Each end of a slide's travel is set by hand with a screw that the moving table strikes. Design that screw; one version must serve both ends, 2,000 a year.

It runs in an M8x1 thread through a steel bracket 9 mm thick, and a thin nut 3.5 mm thick locks it from the back. Take the bracket's front face as zero. At one end of the slide the tip must be adjustable from 1.5 to 6.5 mm in front of it, at the other from 2 to 7 mm. The fitter reaches it only from behind, along its axis.

The table or its steel stop block strikes the tip squarely with up to 1,000 N, every cycle. On one side of the screw's axis the stop block's flat face ends after 1.5 mm, and the table's after 2.5 mm. After years of this the screw must still come out backwards through its thread.

At the furthest setting the bolt needs 7 mm in front, 9 mm in the bracket and 3.5 mm in the nut, 19.5 mm in all. I make it 22 mm, so 2.5 mm is left behind the nut.

It is turned from 42CrMo4 and blackened. The tip is 6.5 mm in diameter: 1,000 N on the 26 mm² that the stop block covers is about 40 MPa when it meets squarely. It is also smaller than the thread's core of about 6.8 mm, so an end that spreads a little under the blows can still be screwed out backwards. The tip is only 1.5 mm long, so at the shortest setting the thread still fills nearly the whole bracket.

A 4 mm hexagon socket, 4 mm deep, takes a key from behind. There is no head, because it would limit the travel. Both thread ends have 0.7 mm chamfers.

The part in FreeCAD (millimetres):

```python
"""Stopper bolt. Zero is its rear end, with the socket, not the bracket's face; the tip is at z = 22."""

import math

import FreeCAD as App
import Part
from FreeCAD import Vector

POINT = 0.3  # a drill's point, in diameters
STOP_D = 8
STOP_L = 22
STOP_TIP_D, STOP_TIP_L, STOP_KEY, STOP_SOCKET, STOP_CHAMFER = 6.5, 1.5, 4, 4, 0.7
STOP_SOCKET_AF = STOP_KEY + 0.05
Z = Vector(0, 0, 1)


def drill(d, depth):
    """A drilled hole from the rear end, with the drill's point."""
    hole = Part.makeCylinder(d / 2, depth)
    point = Part.makeCone(d / 2, 0, POINT * d, Z * depth)
    return hole.fuse(point)


def barrel(d, start, end):
    """A cylinder from start to end along the bolt's axis."""
    return Part.makeCylinder(d / 2, end - start, Z * start)


def hexagon(flats, z):
    r = flats / 2 / math.cos(math.pi / 6)
    points = [Vector(r * math.cos(i * math.pi / 3), r * math.sin(i * math.pi / 3), z) for i in range(6)]
    return Part.Face(Part.makePolygon(points + points[:1]))


def rims(part):
    """The round edges."""
    return [e for e in part.Edges if isinstance(e.Curve, Part.Circle)]


bolt = barrel(STOP_D, 0, STOP_L - STOP_TIP_L)
bolt = bolt.makeChamfer(STOP_CHAMFER, rims(bolt))
bolt = bolt.fuse(barrel(STOP_TIP_D, STOP_L - STOP_TIP_L, STOP_L))
bolt = bolt.cut(drill(STOP_KEY, STOP_SOCKET + 1))
bolt = bolt.cut(hexagon(STOP_SOCKET_AF, 0).extrude(Z * STOP_SOCKET))  # for an ISO 2936 key

result = bolt.removeSplitter()
Part.show(result)
```
